A delivery robot's power button sits on its domed roof. The button needs a level seat, and the roof has none.

- Roof: 3 mm painted plastic with a 34.8 mm round hole on a vertical axis. At the hole the surface slopes about 8°, lower toward the nose.
- Button: fits a 22 mm panel hole. Its collar is 26 mm across and needs a flat, level face; its body reaches 32 mm below that face.
- Button's ring nut: 28 mm across, 5 mm thick, tightened from below.
- The seat should stand about 5 mm above the roof at the hole's centre.
- Rain runs down the roof and must not collect round the button.
- Loads: a finger's push, and the nut's clamping.
- Visible, white like the roof.
- Quantity: 100 a year.

The underside has to copy a sloping dome while the top stays level. Sintered PA12 makes that shape without a tool, and painting matches it to the roof.

Above the roof it is a low cone with its sides at 45°, ending in a flat 30 mm seat. The button's 26 mm collar fits on it, and rain runs off all round.

Below, a 34 mm spigot drops through the roof's hole and centres the piece with 0.4 mm round it for adhesive. It is bored to 30 mm, which leaves a 2 mm wall and room for the 28 mm nut. The nut then clamps only the 3 mm seat, which has a 22.4 mm hole, and never squeezes the roof.

The slope makes the bonding land uneven. It is about 6 mm wide on the nose side but under 1 mm at the rear, so the adhesive round the spigot has to carry its share and seal there.

CAD program (build123d, mm):

```python
"""Button boss. Bonded on the roof; it levels the seat of the power button.
The origin lies on the floor under the robot's rear axle; z points up and the nose to -y.
A row of ROOF is a level outline: height, half width, nose, tail, front and rear corner radius."""

import math
from functools import cache
from build123d import *

WALL = 3
END_R, SIDE_R, WAIST_Y = 900, 3500, -148
ROOF = ((809, 227, -490, 170, 146, 100), (817, 219, -480, 165, 140, 100), (833, 200, -455, 155, 130, 100),
        (847, 172, -415, 140, 118, 95), (859, 130, -345, 120, 100, 85), (870, 85, -260, 100, 70, 62), (875, 40, -180, 80, 32, 30))
BUTTON_D = 22
POWER_Y, POWER_Z, POWER_SPIGOT = -313, 869, 34
HANG = (Align.CENTER, Align.CENTER, Align.MAX)


def tangents(a, ra, b, rb, r, side):
    """Where a corner of radius r touches the arcs about a and b from inside."""
    span, way = (b - a).length, (b - a).normalized()
    run = ((ra - r) ** 2 - (rb - r) ** 2 + span ** 2) / (2 * span)
    centre = a + way * run + Vector(-way.Y, way.X) * side * math.sqrt((ra - r) ** 2 - run ** 2)
    return a + (centre - a) * (ra / (ra - r)), b + (centre - b) * (rb / (rb - r))


def arcs(points, radii):
    with BuildLine() as line:
        for a, b, r in zip(points, points[1:], radii):
            RadiusArc(a, b, -r) if r else Line(a, b)
    return Wire(line.edges())


def plan(w, nose, tail, front_r, rear_r, inset=0):
    """A level outline of the body: bowed nose, flanks and tail, and four round corners."""
    flank = Vector(w - SIDE_R, WAIST_Y)
    a, b = tangents(Vector(0, nose + END_R), END_R - inset, flank, SIDE_R - inset, front_r - inset, 1)
    d, c = tangents(Vector(0, tail - END_R), END_R - inset, flank, SIDE_R - inset, rear_r - inset, -1)
    points = [a, b, c, d, *(Vector(-p.X, p.Y) for p in (d, c, b, a)), a]
    return arcs(points, [r - inset for r in (front_r, SIDE_R, rear_r, END_R, rear_r, SIDE_R, front_r, END_R)])


def leaning(rows, column):
    """Each row with the angle at which that column grows along the rows."""
    pairs = [(rows[max(k - 1, 0)], rows[min(k + 1, len(rows) - 1)]) for k in range(len(rows))]
    return [(row, math.atan2(b[column] - a[column], b[0] - a[0])) for row, (a, b) in zip(rows, pairs)]


@cache
def body(rows, inset=0):
    """The solid through level outlines, or the one that lies inset under its surface."""
    return Solid.make_loft([Pos(0, 0, row[0] + inset * math.sin(lean)) * plan(*row[1:], inset * math.cos(lean))
                            for row, lean in leaning(rows, 1)])


r, z = POWER_SPIGOT / 2, POWER_Z
with BuildPart() as boss:
    with Locations((0, POWER_Y, z)):
        Cone(r + 10, r - 2, 12, align=HANG)
    add(body(ROOF, -0.05), mode=Mode.SUBTRACT)
    with Locations((0, POWER_Y, z - 2.5)):
        Cylinder(r, 9, align=HANG)
    with Locations((0, POWER_Y, z - WALL)):
        Cylinder(r - 2, 12, align=HANG, mode=Mode.SUBTRACT)
        Hole(BUTTON_D / 2 + 0.2)

result = boss.part
```
